Left side wall for the watertight hull of a tracked robot. Positions are (forward, up) in mm from the floor under the hull's rear face.

- The aluminium belly sheet's outer face runs level at 80 up to 975 forward, climbs at 40 degrees to (1168, 242), then stands upright to 360. Its bends have a 10 mm outer radius.
- The rear wall's return ends at 45 forward. The hull's top is at 360.
- A 104 mm drive housing passes through at (1095, 291), with four M8 on a 60 mm radius at 45 degrees.
- A 10 mm track beam outside takes eight M8 at (130, 102), (340, 102), (510, 102), (675, 102), (830, 115), (680, 250), (900, 260) and (1010, 205).
- A 12 mm ring backs the wall at the housing. Track knocks put up to 6,500 N on the sprocket.
- Wet, dirty service; 20 a year.

The wall has to close the hull and pass the track loads between a thick beam outside and a thick ring inside. Those two do the bending work, so the wall itself can be sheet. I use 4 mm 5052-H32, which welds well to the other aluminium sheets and resists wet service.

It stays flat, so one laser cut makes it, with no tooling for 20 a year. The outline follows the belly's outer face, with 10 mm radii at the two lower corners to match its bends. That leaves an even seam to weld along it. The rear edge is square at 45 mm, where it meets the return.

The housing's hole is 104.6 mm, 0.3 clear all round, so the wall never fights the beam over where the housing sits. All twelve screw holes are 9 mm for M8. The sheet measures 1,123 × 280 mm and weighs about 3 kg.

CAD program (CadQuery, mm):

```python
"""Hull side."""

import math
import cadquery as cq

CLEAR = {3: 3.4, 4: 4.5, 5: 5.5, 6: 6.6, 8: 9, 10: 11, 12: 13.5}
HULL_T = 4
HULL_BEND = 6
FLOOR_Z, HULL_TOP = 80, 360
HULL_L, FLOOR_END, GLACIS_ANGLE = 1168, 975, 40
KNEE_Z = FLOOR_Z + (HULL_L - FLOOR_END) * math.tan(math.radians(GLACIS_ANGLE))
REAR_RETURN = 45
SPROCKET = (1095, 291)
BEAM_SCREWS = [(130, 102), (340, 102), (510, 102), (675, 102), (830, 115), (680, 250), (900, 260), (1010, 205)]
HOUSING_D = 104
HOUSING_BOLT_R = 60


def polar(radius, angle, about=(0, 0)):
    return about[0] + radius * math.cos(math.radians(angle)), about[1] + radius * math.sin(math.radians(angle))


def circle_of(radius, count, start=0):
    return [polar(radius, start + k * 360 / count) for k in range(count)]


HOUSING_SCREWS = circle_of(HOUSING_BOLT_R, 4, 45)


def housing_screws(x, y):
    return [(x + dx, y + dy) for dx, dy in HOUSING_SCREWS]


result = (
    cq.Workplane("XY")
    .polyline([(REAR_RETURN, FLOOR_Z), (FLOOR_END, FLOOR_Z), (HULL_L, KNEE_Z), (HULL_L, HULL_TOP), (REAR_RETURN, HULL_TOP)])
    .close()
    .extrude(HULL_T)
    .edges("|Z and (not <X) and (not >Y)")
    .fillet(HULL_BEND + HULL_T)
    .faces(">Z")
    .workplane(origin=(0, 0, 0))
    .pushPoints([SPROCKET])
    .hole(HOUSING_D + 0.6)
    .pushPoints(BEAM_SCREWS + housing_screws(*SPROCKET))
    .hole(CLEAR[8])
)
```
